This is the long side member of a rover's bogie, the arm that rocks between the front and middle wheels. Two of them stand upright, one each side of the pivot.

Measure from the pivot along the member:
- front arm: centre at 114.3 mm one way
- cross tie: centre at 38.1 mm the same way, with screws 9.78 mm to either side across the member
- rear arm: centre at 38.1 mm the other way
- bearing carrier: one screw 19.05 mm each way

Both arms lie at 45 degrees to the member. Each has four screws in a square on a 9.78 mm radius, its sides parallel to the arm. All screws are #6-32.

The pivot bearing, 19.05 mm outside, sits against the member's inner face and mustn't creep out. A 14.8 mm spacer turns with its inner ring and passes through the member. The worst landing bends each member by 7.7 N m in its own plane. Four a year.

All the connections lie on one line, so a flat bar does the job: 2.5 mm 6061-T6, laser-cut, 31.75 mm wide and 184.15 mm long with round ends.

The arms meet the bar at 45 degrees, which puts the corners of their screw squares along the bar and across it. The tie's two screws lie across it as well, so four holes a station would do. Every station gets the same ring of eight 3.7 mm holes at 45 degree steps round a 12.9 mm hole; the four between are spare. A spare station at 76.2 mm continues the pattern.

The pivot hole is 16.5 mm. That is smaller than the 19.05 mm outer ring, so the bar shuts the bearing in, and it still leaves 0.85 mm all round the turning spacer.

The weakest section runs through a 12.9 mm hole and two small ones, with a modulus of about 279 mm³. Even if the full 7.7 N m reached it, the stress would be 28 MPa. The bar is deburred after cutting; no hole needs a closer fit than the laser gives.

The model, in FreeCAD:

```python
"""Outer bar."""

from math import cos, radians, sin
import FreeCAD as App
import Part
from FreeCAD import Vector

GRID = 38.1
PITCH = GRID / 2                    # from the pivot to each screw of the bearing carrier
LARGE = 12.9                        # passes 1/2 inch tube
SMALL = 3.7
HUB_R = 9.78                        # 0.770 inch hub circle
BAR_T = 2.5
BAR_W = 31.75
BEARING_RELIEF = 16.5


def polar(r, angle):
    return r * cos(radians(angle)), r * sin(radians(angle))


def circle_of(r, count, start=0):
    return [polar(r, start + 360 * k / count) for k in range(count)]


def around(centres, offsets):
    return sorted({(round(x + u, 3), round(y + v, 3)) for x, y in centres for u, v in offsets})


def bar_holes(steps):
    large = [(k * GRID, 0) for k in steps]
    return {LARGE: large, SMALL: around(large, circle_of(HUB_R, 8))}


def outer_bar_holes():
    holes = bar_holes((-3, -2, -1, 1))
    return {**holes, SMALL: holes[SMALL] + [(-PITCH, 0), (PITCH, 0)], BEARING_RELIEF: [(0, 0)]}


def slot(centre, end, width):
    """A slot along x, with its long sides in two halves that meet at the centre."""
    r = width / 2
    start = 2 * centre - end
    a, b, c = Vector(start, -r, 0), Vector(centre, -r, 0), Vector(end, -r, 0)
    d, e, f = Vector(end, r, 0), Vector(centre, r, 0), Vector(start, r, 0)
    return Part.Wire([
        Part.LineSegment(a, b).toShape(),
        Part.LineSegment(b, c).toShape(),
        Part.Arc(c, Vector(end + r, 0, 0), d).toShape(),
        Part.LineSegment(d, e).toShape(),
        Part.LineSegment(e, f).toShape(),
        Part.Arc(f, Vector(start - r, 0, 0), a).toShape(),
    ])


def pierced(outline, holes):
    """The face of a flat piece: its outline with the holes as inner wires."""
    circles = [Part.Wire([Part.Circle(Vector(x, y, 0), Vector(0, 0, 1), d / 2).toShape()])
               for d, points in holes.items() for x, y in points]
    return Part.makeFace([outline] + circles, "Part::FaceMakerBullseye")


outline = slot(-GRID, GRID, BAR_W)
holes = outer_bar_holes()
thickness = BAR_T

result = pierced(outline, holes).extrude(Vector(0, 0, thickness))
Part.show(result)
```
